Tools bolt to this end piece of a 6 kg robot arm, whose face must follow ISO 9409-1-50-4-M6; 1,500 are needed a year. With heights from that face and angles clockwise on it, the collar behind it is 77 mm wide, has a 68 mm pilot that ends at 27 mm, and sends six M3 screws on a 56 mm circle 5.5 mm deeper, every 60° from 45°. A soft light ring presses on the rim outside the pilot, at 29 mm. A round circuit board of 46 mm, with parts up to 5.8 mm high beneath it, is held on 1 mm spacers by an M2.5 screw and an M2.5 stud on a 39 mm circle at 155° and 335°, and sheds some heat through a thin pad. An M8 × 1 tool socket at 0° and an M8 × 1 button at 90°, the standard's pin hole being at 0°, enter from the side at 20 mm. The wrist can load it with 36 N m, and the arm is sealed to IP65.

The standard fixes the front: a 63 mm rim, a 31.5 mm recess, four M6 threads and a 6 mm pin hole on a 50 mm circle. Behind it I turn a cup from 6061 bar, mill the threads and seats, and anodise it.

At 36 N m the most loaded M6 screw takes 2 × 36 / (4 × 0.025) = 720 N, which 9 mm of thread carries easily. The drilling ends 11 mm in, 3 mm short of the ledge that carries the board, so the flange stays closed.

The ledge lies 14 mm behind the face and takes the board's screw, its stud and its heat pad. Inside it a well goes 5 mm deeper, which with the spacers gives 6 mm for the parts beneath the board. A 3 mm web remains behind the recess.

Socket and button get flat seats, 12 mm across, because their seals cannot close on a round surface. At the back, a 68 mm recess, 2 mm deep, centres the collar.

The model, in build123d:

```python
"""Tool flange. Its face lies at z = -92 and looks toward -z, so a height from the face is z + 92."""

import math
from dataclasses import dataclass
from build123d import *

FLANGE_REACH = 92
DOWEL_SUNK = 0.3
X_RING_GLAND = (2.1, 1.58)
PORT_STEP = 0.5  # a side port is this much slimmer than its barrel
RING_DEPTH = 2.5
LIP_WALL = 2
SPIGOT_STOP = 1.5
BEARING_LIP = 2
AIR_GAP, SPACER_ANGLES = 0.2, (45, 165, 285)
MAGNET_OVERHANG = 2
PLATE_PILOT = 1.5
STANDOFF = 10
BOARD_THICK = 1.6
TIE_POST = 20
NOTCH_Y = 13
RING_TOP = 6
RING_NUT = 3
METRIC = {2: (0.4, 2.4, 3.8, 1.5), 2.5: (0.45, 2.9, 4.5, 2), 3: (0.5, 3.4, 5.5, 2.5), 4: (0.7, 4.5, 7, 3),
          5: (0.8, 5.5, 8.5, 4), 6: (1, 6.6, 10, 5), 8: (1.25, 9, 13, 6)}
LOW_HEADS = {3: (2, 2), 4: (2.8, 2.5)}  # height, key (DIN 7984)
HEAD_SUNK = 0.2


@dataclass(eq=False)
class Size:
    """One size of joint. Its origin is where the side port's axis (+x) crosses the joint's; the cap lies at +z."""

    name: str
    r: float  # barrel
    lip: float  # z of the barrel's open end
    top: float  # z of the cap's crown
    rim: float  # z of the slanted rim, on the axis
    port: float  # x of the port's shoulder
    blend: float  # between barrel and port
    crown: float  # rise of the cap's dome
    ring: float  # width of the rubber seam ring
    strip: float  # width of the slide ring's shoulder beside it
    band: float  # width of the band at a tube's end
    cap_screw_r: float
    cap_screw_angles: tuple
    pillar: float  # all that follows is inside
    wall: float
    pocket: tuple  # radius of the cored pockets in their corners and at their floor
    collar: float
    spigot_r: float
    join_screw: tuple  # thread, length
    dowel: tuple  # diameter, length, angle
    x_ring: float  # bore (AS568)
    screws: int  # through the gear's outer race
    output_screws: int  # through its circular spline
    gear: int  # frame size
    gear_r: float
    pitch_r: float
    spline_r: float
    gear_widths: tuple  # circular spline, crossed roller bearing, flexspline's flange
    gear_screw: tuple  # thread, length, circle's radius
    output_screw: tuple
    cam_screw: tuple
    seal: tuple  # bore, outside, width
    bearing: tuple  # number, bore, outside, width
    tube_bearing: tuple  # steadies the cable tube in the motor shaft, next to the encoders
    tube_bore_r: float
    ring_pitch: float  # of the nut on the cable tube
    cover: tuple  # flange, whole thickness
    brake_r: float
    coil: tuple  # inner and outer radius, depth
    disc: tuple  # radius, thickness
    brake_screw: tuple
    spring_spread: tuple
    square: tuple  # across flats, across corners
    motor: tuple  # outside, stack, end winding, bare rim, stator's bore, rotor's bore
    motor_torque: float  # without end; seven tenths of it come through the gear
    motor_room: float  # between brake and windings
    lead_angle: float  # where the motor's leads rise
    plate_thick: float
    standoff_r: float
    window: tuple  # half width, top
    torque: tuple  # the gear's limits for mean and for repeated peak torque
    speed: float
    phase: tuple  # amps at the mean torque, AWG
    grams: dict

    def __post_init__(self):
        """Radii and heights that follow from the sizes above, from the output inward."""
        self.seam = self.ring + self.strip
        self.reach = self.seam - self.lip  # to the shoulder of the next link
        self.collar_r = self.r - RING_DEPTH
        self.join_z = self.lip - self.seam / 2
        self.join_sunk = LOW_HEADS[self.join_screw[0]][0] + HEAD_SUNK
        self.join_seat_r = self.collar_r - self.join_sunk
        self.x_ring_r = self.r - LIP_WALL - X_RING_GLAND[1]
        self.dowel_depth = self.spigot_r - self.collar_r + DOWEL_SUNK + self.dowel[1] + 0.5
        self.join_angles = [a for k in range(self.output_screws) if (a := k * 360 / self.output_screws) != self.dowel[2]]
        self.flange_z = -self.reach - SPIGOT_STOP
        self.spline_z = self.join_z + self.join_screw[0] + 0.75
        self.race_z = self.spline_z + self.gear_widths[0]
        self.hat_z = self.race_z + self.gear_widths[1]
        self.cover_z = self.hat_z + self.gear_widths[2]
        self.recess_r = self.spline_r + 2  # in the flexspline's flange
        self.face_seal_r = (self.output_screw[2] - self.output_screw[0], self.recess_r + 1.5)  # on the circular spline, on the flexspline
        self.seat_z = self.cover_z + self.cover[0]
        self.pole_z = self.cover_z + self.cover[1]
        self.steel = self.disc[1] - AIR_GAP  # armature and fixed plate, ground from sheet as thick as the disc
        self.spacer = self.steel + self.disc[1] + AIR_GAP
        self.brake_z = self.pole_z + self.spacer + self.steel
        self.brake_room_z = self.brake_z + self.brake_screw[0] + 0.7
        self.stator_r, self.rotor_r = self.motor[0] / 2, self.motor[5] / 2
        self.stack_z = self.brake_z + self.motor_room + self.motor[2]
        self.stack_end = self.stack_z + self.motor[1]
        self.winding_end = self.stack_end + self.motor[2]
        self.lead_r = self.motor[4] / 2 + 3 if self.gear < 20 else self.stator_r - 6
        self.rotor_end = self.stack_end + MAGNET_OVERHANG
        self.deck_z = self.winding_end + 1 + PLATE_PILOT
        self.plate_z = self.deck_z + self.plate_thick
        self.board_z = self.plate_z + STANDOFF
        self.bar_z = self.board_z + BOARD_THICK + TIE_POST
        self.journal_r, self.bearing_r = self.bearing[1] / 2, self.bearing[2] / 2
        self.abutment_r = self.journal_r + 1.1
        self.bearing_z = (self.cover_z + BEARING_LIP, self.winding_end + 1.2)
        self.tube_r = self.tube_bore_r + 2
        self.shaft_end, self.tube_end = self.plate_z + 3, self.plate_z + RING_TOP + RING_NUT
        self.tube_bearing_z = self.shaft_end - self.tube_bearing[3]
        self.sleeve_r, self.shell_r = self.stator_r + 3.5, self.r - self.wall
        self.plate_r = self.shell_r - 0.5
        self.riser_r = (self.sleeve_r + self.shell_r) / 2
        self.notch_x = math.sqrt((self.plate_r - 1) ** 2 - NOTCH_Y**2)
        self.rib_screw_r = self.riser_r - 1
        self.encoder_r = self.journal_r + 5
        self.head_x = -self.encoder_r - 3.5
        self.half_step = 180 / self.screws
        self.spring_angles = [a + 60 + k for a in SPACER_ANGLES for k in self.spring_spread]


SMALL = Size(
    "Wrist", r=39, lip=-41.5, top=66, rim=30, port=48.5, blend=6, crown=5, ring=4, strip=2.5, band=16,
    cap_screw_r=31, cap_screw_angles=(0, 180), pillar=30, wall=3.5, pocket=(3, 1.5), collar=10.5, spigot_r=31.5,
    join_screw=(3, 8), dowel=(4, 8, 22.5), x_ring=69.57, screws=8, output_screws=8, gear=14, gear_r=35, pitch_r=17.8, spline_r=25, gear_widths=(6, 15, 2.5),
    gear_screw=(3, 25, 32), output_screw=(3, 16, 22), cam_screw=(2, 25, 8), seal=(22, 28, 4),
    bearing=(6704, 20, 27, 4), tube_bearing=(6700, 10, 15, 4), tube_bore_r=3.5, ring_pitch=0.75, cover=(3, 9.5), brake_r=27.5, coil=(16, 21, 6), disc=(22, 2),
    brake_screw=(2, 10, 24.5), spring_spread=(0,), square=(27, 31), motor=(50, 8, 4, 1.6, 35, 26),
    motor_torque=0.25, motor_room=1.5, lead_angle=270, plate_thick=5, standoff_r=21, window=(18, 25), torque=(14, 36), speed=230, phase=(2.2, 22),
    grams=dict(spline=40, flex=45, cam=45, inner=110, outer=170, stack=40, windings=43, rotor=33, coil=18, bearing=5, tube_bearing=2))
FLANGE_R = SMALL.r - PORT_STEP
LIGHT_Z = -63
LAMP_SEAT_R, FLANGE_ROOM_R, FLANGE_PILOT = 34, 24, 2
FLANGE_SCREW_R, FLANGE_SCREWS = 28, 6
TOOL_BOARD_Z = -78
TOOL_BOARD_SCREW_R = 19.5
ISO_RIM_R, ISO_RIM_HIGH, ISO_RECESS_R, ISO_RECESS_DEEP, ISO_CIRCLE_R, ISO_PIN, ISO_PIN_DEEP = 31.5, 6.5, 15.75, 6, 25, 6, 7  # ISO 9409-1-50-4-M6
SOCKET_Z, SOCKET_SEAT_R, SOCKET_ANGLE, BUTTON_ANGLE = -72, 37, 0, 90
DOWN = (Align.CENTER, Align.CENTER, Align.MAX)


def polar(r, angle):
    return r * math.cos(math.radians(angle)), r * math.sin(math.radians(angle))


def circle_of(r, count, start=0):
    return [polar(r, start + k * 360 / count) for k in range(count)]


def cham(r, z, size=0.5):
    return r, z, chamfer, size


def outline(*corners, plane=Plane.XZ):
    """A closed sketch through corners, each plain, chamfered or rounded."""
    with BuildSketch(plane) as sketch:
        Polygon(*[c[:2] for c in corners], align=None)
        for x, y, soften, size in (c for c in corners if len(c) == 4):
            soften(sketch.vertices().sort_by_distance((x, y, 0))[0], size)
    return sketch.sketch


def on(z, spots):
    return [Pos(x, y, z) for x, y in spots]


def under(z, spots):
    return [Pos(x, y, z) * Rot(180, 0, 0) for x, y in spots]


def radial(r, z, angles, frame=Location()):
    """Places on a cylinder that look outward."""
    return [frame * Rot(0, 0, a) * Pos(r, 0, z) * Rot(0, 90, 0) for a in angles]


def bore(places, d, depth):
    with Locations(*places):
        Cylinder(d / 2, depth, align=DOWN, mode=Mode.SUBTRACT)


def tap(places, d, depth):
    """Blind threads, with two pitches of tap drill below them."""
    bore(places, d, depth)
    bore(places, d - METRIC[d][0], depth + 2 * METRIC[d][0])


TOOL_BOARD_SCREWS = circle_of(TOOL_BOARD_SCREW_R, 2, 155)
FLANGE_SCREW_SPOTS = circle_of(FLANGE_SCREW_R, FLANGE_SCREWS, 45)

face, step, seat = -FLANGE_REACH, ISO_RIM_HIGH - FLANGE_REACH, LIGHT_Z - FLANGE_PILOT
with BuildPart() as flange:
    revolve(outline((0, face + ISO_RECESS_DEEP), (ISO_RECESS_R, face + ISO_RECESS_DEEP), cham(ISO_RECESS_R, face), cham(ISO_RIM_R, face),
                    (ISO_RIM_R, step), cham(FLANGE_R, step, 2.5), (FLANGE_R, LIGHT_Z), cham(LAMP_SEAT_R, LIGHT_Z, 0.3), (LAMP_SEAT_R, seat),
                    (FLANGE_ROOM_R, seat), (FLANGE_ROOM_R, TOOL_BOARD_Z), (TOOL_BOARD_SCREW_R - 2.5, TOOL_BOARD_Z),
                    (TOOL_BOARD_SCREW_R - 2.5, TOOL_BOARD_Z - 5), (0, TOOL_BOARD_Z - 5)))
    tap(under(face, circle_of(ISO_CIRCLE_R, 4, 45)), 6, 9)
    bore(under(face, [polar(ISO_CIRCLE_R, SOCKET_ANGLE)]), ISO_PIN, ISO_PIN_DEEP)
    tap(on(seat, FLANGE_SCREW_SPOTS), 3, 6.5)
    tap(on(TOOL_BOARD_Z, TOOL_BOARD_SCREWS), 2.5, 5.5)
    bore(radial(FLANGE_R, SOCKET_Z, (SOCKET_ANGLE, BUTTON_ANGLE)), 12, FLANGE_R - SOCKET_SEAT_R)
    bore(radial(FLANGE_R, SOCKET_Z, (SOCKET_ANGLE, BUTTON_ANGLE)), 8, FLANGE_R - FLANGE_ROOM_R + 2)  # M8 x 1

result = flange.part
```
